This is the outer wall of the left housing on a laser cutter's removable hood. Datum: the wall's outer face, mid-depth (y = 0, rear positive) and the seam with the lower body (z = 0).

The wall closes the end of a 1.5 mm folded shell. Inside, the shell runs from y = -678.5 to 678.5 and up to z = 295.5. Its outside front rises to z = 202, then slopes back to z = 297 over 150 mm. Its inside bend radius is 3 mm. A cross wall butts on the inside at y = 510.

The hood is held down by M5 screws into the lower body, 14 mm inside the outer face, at y = -400, 0 and 400. Service staff must reach belt and mirror through an opening at least 800 x 180 mm. Its 942 x 242 mm cover, centred at z = 147, has M4 screws at y = -440, 0 and 440, z = 36 and 258. 600 a year.

A large flat wall with one screwed edge suits laser-cut and folded DC01 sheet, 1.5 mm thick like the shell it is welded to. The outline follows the shell's inside, and its corners are rounded to 3 mm to sit in the shell's bends.

The bottom edge is folded inward into a 25 mm foot. It stiffens the edge and carries the three 5.5 mm holes for the seam screws, which are reached from inside through the service opening.

That opening is 900 x 200 mm with 10 mm corners. The cover therefore laps the wall by 21 mm all round, and at least 47 mm of wall remains above and below. The M4 cover screws would find only two turns of thread in 1.5 mm sheet, so the wall has six 5.4 mm holes for clinch nuts.

The part in FreeCAD (millimetres):

```python
"""Left housing side, drawn where it stands in the machine: x = 0 is the machine's middle and z = 0 the floor.
The wall's outer face is at x = -920 and the seam at z = 783."""

from math import sqrt
import FreeCAD as App
import Part
from FreeCAD import Vector

UP = Vector(0, 0, 1)
RIGHT = Vector(1, 0, 0)
LEFT = Vector(-1, 0, 0)
BACK = Vector(0, 1, 0)
SIDES = (1, -1)  # right, left
CLEAR = {3: 3.4, 4: 4.5, 5: 5.5, 6: 6.6, 8: 9, 10: 11, 12: 13.5}
CLINCH_HOLE = {4: 5.4, 5: 6.4, 6: 8.7}
T, BEND = 1.5, 3  # sheet, and the inside radius of every bend
X_OUT, Y_OUT, Z_TOP = 920, 680, 1080
Z_SEAM = 783
Z_KNEE = 985
Y_BROW = -530  # where the slope meets the top
FLANGE = 25
PROFILE = [(Y_OUT, Z_SEAM), (Y_OUT, Z_TOP), (Y_BROW, Z_TOP), (-Y_OUT, Z_KNEE), (-Y_OUT, Z_SEAM)]
SEAM_SCREWS = [(X_OUT - 14, y) for y in (-400, 0, 400)]
HATCH, Z_HATCH = (900, 200), 930  # service opening in each housing
HATCH_SCREWS = [(y, Z_HATCH + s * (HATCH[1] / 2 + 11)) for y in (-440, 0, 440) for s in SIDES]


def holes(d, points, way, depth):
    """Drills that start 1 mm outside the sheet and end 1 mm beyond it."""
    return [Part.makeCylinder(d / 2, depth + 2, Vector(*p) - way, way) for p in points]


def inward(path, by):
    """The path moved to its left."""
    corners = [Vector(y, z, 0) for y, z in path]
    lefts = [Vector(0, 0, 1).cross(b - a).normalize() for a, b in zip(corners, corners[1:])]
    moved = [p + (u + v) * (by / (1 + u.dot(v))) for p, u, v in zip(corners, [lefts[0], *lefts], [*lefts, lefts[-1]])]
    return [(p.x, p.y) for p in moved]


Y_IN_TOP, X_IN_TOP = Y_OUT - T, X_OUT - T


def make_seam_flange():
    """The flange, its bend and the foot of the wall."""
    x_bend, z_bend = X_OUT - T - BEND, Z_SEAM + T + BEND  # the bend's axis

    def spot(x, z):
        return Vector(x, -Y_IN_TOP, z)

    def line(a, b):
        return Part.LineSegment(a, b).toShape()

    def bend(a, radius, b):
        middle = spot(x_bend + radius / sqrt(2), z_bend - radius / sqrt(2))
        return Part.Arc(a, middle, b).toShape()

    a = spot(X_OUT - FLANGE, Z_SEAM)
    b = spot(x_bend, Z_SEAM)
    c = spot(X_OUT, z_bend)
    d = spot(X_OUT, Z_SEAM + 20)
    e = spot(X_IN_TOP, Z_SEAM + 20)
    f = spot(X_IN_TOP, z_bend)
    g = spot(x_bend, Z_SEAM + T)
    h = spot(X_OUT - FLANGE, Z_SEAM + T)
    section = Part.Wire([line(a, b), bend(b, BEND + T, c), line(c, d), line(d, e),
                         line(e, f), bend(f, BEND, g), line(g, h), line(h, a)])
    return Part.Face(section).extrude(BACK * (2 * Y_IN_TOP))


def make_wall():
    outline = [Vector(X_IN_TOP, y, max(z, Z_SEAM + 10)) for y, z in inward(PROFILE, T)]
    wall = Part.Face(Part.makePolygon(outline + outline[:1])).extrude(RIGHT * T)
    # the three corners above the seam
    corners = [e for e in wall.Edges
               if abs(e.CenterOfMass.x - (X_OUT - T / 2)) < 0.01 and e.CenterOfMass.z > Z_SEAM + 20]
    return wall.makeFillet(BEND, corners)


def make_right_housing_side():
    side = make_seam_flange().fuse(make_wall()).removeSplitter()
    width, height = HATCH
    window = Part.makeBox(T + 2, width, height, Vector(X_IN_TOP - 1, -width / 2, Z_HATCH - height / 2))
    window = window.makeFillet(10, [e for e in window.Edges if e.BoundBox.XLength > 1])
    clinch_holes = holes(CLINCH_HOLE[4], [(X_OUT, y, z) for y, z in HATCH_SCREWS], LEFT, T)
    seam_holes = holes(CLEAR[5], [(x, y, Z_SEAM) for x, y in SEAM_SCREWS], UP, T)
    return side.cut([window, *clinch_holes, *seam_holes])


result = make_right_housing_side().mirror(Vector(0, 0, 0), RIGHT)
Part.show(result)
```
